- The part swings on a pin and squeezes a slit plastic bush round a stool's post. A hand-tightened wing nut closes it.
- Datum: post axis; x towards the clamp bolt, y across the split, z up.
- Bush: 27 mm outside. Its key, topped at z = 12, must be kept from lifting.
- Hinge pin: 5 mm, upright at x −2.5, y 22.7, in a fork open from z 12.2 to 22.1.
- Hub's top face: z = 29; stay below it.
- Clamp bolt: M8, along y at x 21.5, z 20.5, ending at y 35.5. It carries a 16 mm washer and a wing nut that wants about 17 mm of thread.
- Release spring: 11.5 mm across, bears at y = 4.
- Opens 3 degrees.
- Bolt pull: 1,900 N, at times 3,100 N.
- 20,000 a year, bright finish, indoor damp.

A zinc die casting gives the curved grip, knuckle and ear in one shot and takes chrome well. It is drawn along the bolt, so the grip and the ear's two bearing faces need no draft; only the hinge hole is drilled to size.

The grip is cast 27.06 mm across to lie on the 27 mm bush. The body fills z 12.3 to 28.7, which covers the bush's key, and the knuckle stops at 21.9 to pass into the fork.

The ear is 13 mm thick, from the spring's face at y = 4 to y = 17, which leaves the wing nut its 17 mm of thread. Its back is crowned at R40, so the washer bears at the bolt while the jaw swings.

The bolt hole is 9.6 mm at the spring's face and set 0.3 mm towards the hinge. At 3 degrees it moves 0.95 mm sideways there, and still clears the bolt by 0.15 mm.

The heel beside the washer is the weak spot, so it has an R8 fillet. I estimate 210 MPa there at 3,100 N, just under yield; this is to be tested.

The part in CadQuery (millimetres):

```python
"""Hub jaw."""

from math import cos, radians, sin, tan
import cadquery as cq

LEAST_DRAFT, CORE_DRAFT = 0.6, 2
CORE_REACH = 70  # the plan is extruded so far up and down, then trimmed by the side view
RIVET_HOLE = 5.1
HUB_D = 40
HUB_TOP = 29
HUB_BOLT_X, HUB_BOLT_Z = 21.5, 20.5
CLAMP_BORE = 27.2
HINGE_X = -2.5
HINGE_Y = 22.7
HINGE_R = 6
FORK_Z = (12.3, 22)
JAW_ROOM_X = 1
JAW_PLAY = 0.3
EAR_END = 9
WASHER_8 = (8.4, 16, 1.6)
EAR_GAP = 8
HUB_JAW_Y = 17
JAW_CROWN_R = 40
JAW_HEEL_R = 8
JAW_HOLE = 9.6
BUSH_PLAY = 0.2
BUSH_D = CLAMP_BORE - BUSH_PLAY
JAW_GRIP = BUSH_D + 0.06


def lean(depth, draft):
    return abs(depth) * tan(radians(draft))


def jaw_heel(x, y):
    """Where a jaw's back runs into its ear, beside the washer at x, y."""
    return (x - WASHER_8[1] / 2 - 0.5, y - 2)


def drawn_jaw(plan, side, x, y, z):
    """A jaw from its plan and side view, drafted along the clamp bolt at x, z. Its ear is crowned at y, so the washer bears at the bolt."""
    crown = cq.Workplane("XY").center(x, y - JAW_CROWN_R).circle(JAW_CROWN_R).extrude(CORE_REACH, both=True)
    grip = cq.Workplane("XY").circle(JAW_GRIP / 2).extrude(CORE_REACH, both=True)
    outline = (
        cq.Workplane("XY")
        .polyline([(0, EAR_GAP / 2), (x + EAR_END, EAR_GAP / 2), (x + EAR_END - lean(y, CORE_DRAFT), y + 1), (0, y + 1)])
        .close()
        .extrude(CORE_REACH, both=True)
        .intersect(crown)
        .union(plan)
        .edges("|Z")
        .edges(cq.selectors.NearestToPointSelector((*jaw_heel(x, y), 0)))
        .fillet(JAW_HEEL_R)
        .cut(grip)
    )

    view = cq.Workplane("XZ")
    for (x0, z0), (x1, z1) in side:
        block = (
            cq.Workplane("XZ")
            .center((x0 + x1) / 2, (z0 + z1) / 2)
            .rect(x1 - x0, z1 - z0)
            .extrude(-HUB_D, taper=LEAST_DRAFT)
        )
        view = view.union(block)

    depth = y + 1 - EAR_GAP / 2
    bolt_hole = cq.Solid.makeCone(
        JAW_HOLE / 2,
        JAW_HOLE / 2 + lean(depth, CORE_DRAFT),
        depth,
        cq.Vector(x - 0.3, EAR_GAP / 2, z),
        cq.Vector(0, 1, 0),
    )
    return outline.intersect(view).cut(cq.Workplane(obj=bolt_hole))


FORK_FRONT = HINGE_X + HINGE_R + 0.7


def hub_jaw_plan():
    heel = jaw_heel(HUB_BOLT_X, HUB_JAW_Y)
    back = (HINGE_X + (HINGE_R - 0.1) * cos(radians(50)), HINGE_Y + (HINGE_R - 0.1) * sin(radians(50)))
    knuckle = cq.Workplane("XY").center(HINGE_X, HINGE_Y).circle(HINGE_R).extrude(CORE_REACH, both=True)
    return (
        cq.Workplane("XY")
        .polyline([(JAW_ROOM_X + 1, EAR_GAP), (heel[0], EAR_GAP), heel, back, (HINGE_X, HINGE_Y),
                   (JAW_ROOM_X + 0.5, HINGE_Y - HINGE_R / 2)])
        .close()
        .extrude(CORE_REACH, both=True)
        .union(knuckle)
    )


def hub_jaw_blank():
    """Swings on the hub's pin and presses the top bush on the spindle; its knuckle passes under the upper lug. As cast"""
    low, high, knuckle = FORK_Z[0], HUB_TOP - JAW_PLAY, FORK_Z[1] - 0.1
    side = (((-HUB_D, low), (HUB_D, knuckle)), ((FORK_FRONT, low), (HUB_D, high)))
    return drawn_jaw(hub_jaw_plan(), side, HUB_BOLT_X, HUB_JAW_Y, HUB_BOLT_Z)


rivet_hole = cq.Workplane("XY").center(HINGE_X, HINGE_Y).circle(RIVET_HOLE / 2).extrude(HUB_TOP)

result = hub_jaw_blank().cut(rivet_hole)
```
